Right half of a drone's fuselage shell. It closes over a finished inner frame and ties the bulkheads together; in a hard landing it may see 600 N of vertical shear.

Coordinates: x aft, y right from the centre plane, z up from the ground.
- Nose at x 103. Bulkheads at x 160, 512, 679, 902; firewall's rear face at x 1062, where the half is 114 wide.
- Belly at z 214. The inner frame needs 120.7 of half width amidships.
- Wing on top: leading edge at x 688, z 417, flat underside at z 402, to be faired over its nose as far as x 748.
- Hatch: front edge at x 168, z 330, rising 4.5° aft, 433 long, rear edge raked 33°. It lies on the frame's 3 mm plywood sill, which is glued to the shell along the opening's lower edge.
- Landing-gear spacers, 10 across, through the belly at y 24, x 548 and 940.
- The motor behind the firewall needs cooling air from this side.

100 a year, painted, parked in the sun.

Splitting the fuselage down the middle lets each half come on from the side after the frame is wired. It also makes each half an open shell that pulls sideways off a plug. At 100 a year I form it from ABS.

The draw is 122 mm deep, so I allow a 1.2 mm wall. Belly and flat top fall 1.5° from the seam for release. Beside the hatch only 107 mm of height is left at the front, and about 130 midway: 600 N / (107 × 1.2) is a mean shear of 4.7 MPa, low for the strength of ABS.

But so thin a wall buckles first. Midway it carries 600 N / (130 × 1.2) = 3.8 MPa. With the sill and the belly holding its edges, a flat wall buckles at about 5 × 2200 MPa × (1.2 / 130)² = 0.9 MPa, and the side's slight curve lifts that to 3 at most. Alone, it would buckle in the hard landing. A 2 mm wall would leave only 122 - 2 = 120, and the frame needs 120.7. So the shell stays at 1.2 mm, and a liner of the same 1.2 mm ABS is glued to the inside of its side, in four pieces that stop 1 mm short of the bulkheads. Midway, 2.4 mm gives 1.9 MPa against 3.7 even if flat.

The liner begins just under the sill and ends at z 251, clear of the floor and the battery tray inside. Below that, the single wall turns into the belly on a radius of about 90, over some 80 mm. There it holds to 0.1 × 2200 × 1.2 / 90 + 5 × 2200 × (1.2 / 80)² = 5.4 MPa, above its 3.8. The rearmost piece lies above the cooling duct. I cut the pieces from a second draw off the same plug; they are thin enough to spring into place, and add about 120 g.

The left half is the mirror image of this one, but for an opening for the arming socket, cut through shell and liner. There the liner meets the arming socket's shelf, so I ask that shelf's designer to cut its outer edge back by 1.2 mm.

The cooling inlet is a sunk duct that starts at x 940 and deepens to the firewall. It adds no scoop to break off, and its walls flare outward so that it releases with the shell.

Hatch and wing openings are routed, the wing's with 0.6 mm to spare. A lip stays over the wing's nose to x 748. The spacer holes are 10.5 mm, so bolts don't crush the plastic.

The model, in CadQuery, with the liner drawn as one with the shell:

```python
"""Right pod half."""

import math
import cadquery as cq

SKIN = 0.8
POD_WALL = 1.2
EDGE_BOND = 0.17
ROUTED_R = 2.6  # inside corners of the skins
WING_X, WING_Z, INCIDENCE = 688, 417, 2.2
CHORD = 368
THICKNESS, CAMBER, CREST = 0.13, 0.035, 0.4  # of the chord
FLAT_FROM = 0.22  # the underside is flat and level from here aft
POD_TIP, FIREWALL_X = 103, 1062
POD_ROWS = [
    (POD_TIP, 0, 292, 292, 2, 2, 0, 292), (122, 42, 335, 249, 2, 2.2, 0, 294), (165, 70, 376, 223, 2.2, 2.6, 0, 297), (230, 94, 411, 214, 2.3, 2.8, 0, 302),
    (320, 113, 431, 214, 2.3, 3, 0, 308), (410, 121, 434, 214, 2.1, 3.2, 0, 312), (520, 122, 426, 214, 2, 3.3, 0, 315), (595, 122, 424, 214, 2.1, 3.3, 0, 317),
    (645, 122, 424, 214, 2.5, 3.3, 5, 319), (695, 122, 435, 214, 6.5, 3.3, 14, 320), (752, 122, 450, 214, 12, 3.3, 16, 320), (960, 119, 448, 214, 9, 3.3, 32, 320),
    (FIREWALL_X, 114, 448, 215, 9, 3.3, 26, 320)]
BELLY = 214
CROWN = 1.5  # degrees by which flat tops and the belly fall off from the seam
FAIRING_X, WING_CLEAR = 748, 0.6  # the pod's lip over the leading edge
HATCH_AT, HATCH_SLOPE, HATCH_LENGTH, HATCH_RAKE, HATCH_GAP = (168, 330), 4.5, 433, 33, 0.8
DUCT_ROWS = ((940, 276, 292, 121, 123), (980, 276, 295, 108, 112), (1015, 269, 300, 97, 102), (1045, 262, 303, 87, 95), (1080, 261, 304, 78, 87))
BOW_SPACER = (5.3, 10, 3)
BOW_X = (548, 940)
BOW_BOLT_Y = 24
# the liner's pieces, between the bulkheads: front, rear, lower edge, upper edge at the front and at the rear
LINER = ((162, 509, 251, 325, 352), (514, 675, 251, 353, 365), (683, 898, 251, 396, 396), (906, 1055, 312, 390, 390))


def sin(a):
    return math.sin(math.radians(a))


def cos(a):
    return math.cos(math.radians(a))


def tan(a):
    return math.tan(math.radians(a))


def spot(place, *point):
    return (place * cq.Location(point)).toTuple()[0]


def curve(points):
    return cq.Edge.makeSpline([cq.Vector(p) for p in points], parameters=list(range(len(points))))


def closed(*runs):
    """A wire through smooth runs of points, joined by straight lines."""
    edges = []
    for run, following in zip(runs, runs[1:] + runs[:1]):
        edges.append(curve(run))
        edges.append(cq.Edge.makeLine(cq.Vector(run[-1]), cq.Vector(following[0])))
    return cq.Wire.assembleEdges(edges)


def naca(s, thickness):
    return 5 * thickness * (0.2969 * math.sqrt(s) - 0.126 * s - 0.3516 * s**2 + 0.2843 * s**3 - 0.1036 * s**4)


def wing_foil(t, side):
    """A point of the centre wing's section."""
    s = t * t
    if side > 0:
        camber = CAMBER * (1 - ((s - CREST) / (CREST if s < CREST else 1 - CREST)) ** 2)
        return CHORD * s, CHORD * (camber + naca(s, THICKNESS)) + SKIN * s
    return CHORD * s, -(CHORD * tan(INCIDENCE) * (1 - s) + SKIN) * math.sqrt(1 - max(1 - s / FLAT_FROM, 0) ** 3)


def inside(foil, t, side, inset):
    (x, z), (x1, z1) = foil(t, side), foil(t + 1e-5, side)
    step = math.hypot(x1 - x, z1 - z)
    return (x + side * inset * (z1 - z) / step, z - side * inset * (x1 - x) / step) if t else (x + inset, 0)


def foil_t(foil, x, side, inset):
    low, high = 0, 1
    for _ in range(30):
        low, high = ((low + high) / 2, high) if inside(foil, (low + high) / 2, side, inset)[0] < x else (low, (low + high) / 2)
    return low


def surface(foil, side, inset, to, count):
    """Points of one surface from the leading edge to x = to."""
    end = foil_t(foil, to, side, inset)
    return [inside(foil, end * k / count, side, inset) for k in range(count + 1)]


def last_up_to(values, v):
    """The index of the last of some rising values that is not above v."""
    return sum(a <= v for a in values) - 1


def row_at(x):
    """The pod's row at x, on curves that pass through the given rows and never overshoot them, and close round at the tip."""
    rows = POD_ROWS
    us, u = [math.sqrt(r[0] - POD_TIP) for r in rows], math.sqrt(x - POD_TIP)
    k = min(max(last_up_to(us, u), 0), len(rows) - 2)
    h, row = us[k + 1] - us[k], [x]
    t = (u - us[k]) / h
    for i in range(1, len(rows[0])):
        before, here, after = ((rows[j + 1][i] - rows[j][i]) / (us[j + 1] - us[j]) for j in (max(k - 1, 0), k, min(k + 1, len(rows) - 2)))
        p, q = (2 * a * here / (a + here) if a * here > 0 else 0 for a in (before, after))
        row.append((1 + 2 * t) * (1 - t) ** 2 * rows[k][i] + t * (1 - t) ** 2 * h * p + t * t * (3 - 2 * t) * rows[k + 1][i] + t * t * (t - 1) * h * q)
    return row


def lined(x, inset):
    row, a, b = (row_at(x + dx) for dx in (0, -0.05, 0.05))
    for i, sense in ((1, -1), (2, -1), (3, 1)):
        row[i] += sense * inset * math.hypot(1, (b[i] - a[i]) / 0.1)
    return row


def crowned(high, n, y):
    """The height of a quarter section of fullness n, less its fall at y."""
    return high - math.copysign(y * tan(CROWN) * min(max(n - 2.2, 0), 1), high)


def outline(row, count=32):
    """Points (y, z) of the right half of a section, from the top down."""
    _, half, top, bottom, n_top, n_bottom, lean, mid = row

    def quarter(high, n, lean):
        points = []
        for k in range(181):
            a, b = cos(k / 2), sin(k / 2)
            size = (abs(a) ** n + b**n) ** (1 / n)
            y = (half - lean * (b / size) ** 2) * a / size
            points.append((y, mid + crowned(high, n, y) * b / size))
        return points

    upper, lower = quarter(top - mid, n_top, lean), quarter(bottom - mid, n_bottom, 0)
    fine = upper[::-1] + lower[1:]
    run = [0]
    for a, b in zip(fine, fine[1:]):
        run.append(run[-1] + math.dist(a, b))
    points = [fine[0]]
    for k in range(1, count):
        s = run[-1] * k / count
        i = last_up_to(run, s)
        points.append(tuple(a + (b - a) * (s - run[i]) / (run[i + 1] - run[i]) for a, b in zip(fine[i], fine[i + 1])))
    return points + [fine[-1]]


def past_parting(x, inset):
    """Half a section and a little more, so that it meets its parting squarely."""
    points = outline(lined(x, inset))
    before, after = ([(-y, z) for y, z in run] for run in (points[2:0:-1], points[-2:-4:-1]))
    return [(x, y, z) for y, z in before + points + after]


def hull(stations, inset):
    """A smooth solid through the pod's rows: the right half and a little more."""
    return cq.Workplane(obj=cq.Solid.makeLoft([closed(past_parting(x, inset)) for x in stations]))


def sheet(stations, wall, inset=0):
    """Half a hollow body and a little more, lofted with its wall."""
    return cq.Workplane(obj=cq.Solid.makeLoft([closed(past_parting(x, inset), past_parting(x, inset + wall)[::-1]) for x in stations]))


def steps(a, b, step):
    count = round(abs(b - a) / step)
    return [a + (b - a) * k / count for k in range(count + 1)]


POD_STATIONS = [POD_TIP + x for x in (1.5, 2.5, 4, 6.2, 9.3, 13.5, 19, 27, 38, 51, 66)] + steps(POD_TIP + 83, FIREWALL_X, 19)


def duct(grown=0):
    def section(x, low, high, floor_low, floor_high):
        corners = ((floor_low - 1.1 * grown, low - 0.4 * grown), (floor_high - 1.1 * grown, high + grown), (135, high + grown + 5), (135, low - 1.5 * grown - (135 - floor_low)))
        return cq.Wire.makePolygon([cq.Vector(x, y, z) for y, z in corners], close=True)

    return cq.Workplane(obj=cq.Solid.makeLoft([section(*row) for row in DUCT_ROWS]))


WING = cq.Location((WING_X, 0, WING_Z), (0, 1, 0), INCIDENCE)


def hatch_cut():
    """The hatch's room in the pod."""
    gap = HATCH_GAP
    rear = HATCH_LENGTH + gap / cos(HATCH_RAKE) - gap * tan(HATCH_RAKE)
    return (
        cq.Workplane("XZ", origin=(0, -10, 0))
        .polyline([(-gap, -gap), (rear, -gap), (rear + 130 * tan(HATCH_RAKE), 130 - gap), (-gap, 130 - gap)])
        .close()
        .extrude(-150)
        .edges("|Y")
        .edges("<Z")
        .fillet(ROUTED_R)
        .rotate((0, 0, 0), (0, 1, 0), -HATCH_SLOPE)
        .translate((HATCH_AT[0], 0, HATCH_AT[1]))
    )


def wing_cut():
    """The wing's room in the pod."""
    over, under = (
        [spot(WING, x, 0, z)[::2] for x, z in surface(wing_foil, side, -WING_CLEAR, to, 12)]
        for side, to in ((1, FAIRING_X - WING_X - 1), (-1, CHORD * FLAT_FROM))
    )
    aft, seat = FIREWALL_X + 20, under[-1][1]
    return (
        cq.Workplane("XZ", origin=(0, -10, 0))
        .spline(over[::-1], parameters=list(range(len(over))))
        .spline(under, parameters=list(range(len(under))))
        .lineTo(aft, seat)
        .lineTo(aft, 480)
        .lineTo(over[-1][0], 480)
        .close()
        .extrude(-150)
    )


def pod_sheet():
    """The right half with its sunk air duct, as it comes off its tool."""
    reach = POD_STATIONS[0] - POD_TIP
    # a small cap closes the tip
    cap = hull([POD_TIP + reach * k for k in (0.35, 0.7, 1.3)], POD_WALL / 12)
    right = cq.Workplane("XY", origin=(0, EDGE_BOND / 2, 0)).box(1200, 200, 600, centered=False)
    walls = duct(POD_WALL).intersect(hull(POD_STATIONS, POD_WALL / 2))
    return sheet(POD_STATIONS, POD_WALL).union(cap).intersect(right).union(walls).cut(duct())


def liner():
    """The pieces glued inside the side, one more wall thick. They are drawn from the middle of the shell's wall, to join it."""
    wall = sheet([x for x in POD_STATIONS if x > 130], 1.5 * POD_WALL, POD_WALL / 2)
    return [
        cq.Workplane("XZ", origin=(0, 40, 0))
        .polyline([(x0, low), (x0, high0), (x1, high1), (x1, low)])
        .close()
        .extrude(-100)
        .intersect(wall)
        for x0, x1, low, high0, high1 in LINER
    ]


def make_right_pod_half():
    bow_holes = (
        cq.Workplane("XY", origin=(0, 0, BELLY + 5))
        .pushPoints([(x, BOW_BOLT_Y) for x in BOW_X])
        .circle((BOW_SPACER[1] + 0.5) / 2)
        .extrude(-8)
    )
    half = pod_sheet().cut(hatch_cut()).cut(wing_cut()).cut(bow_holes)
    for piece in liner():
        half = half.union(piece)
    return half


result = make_right_pod_half()
```
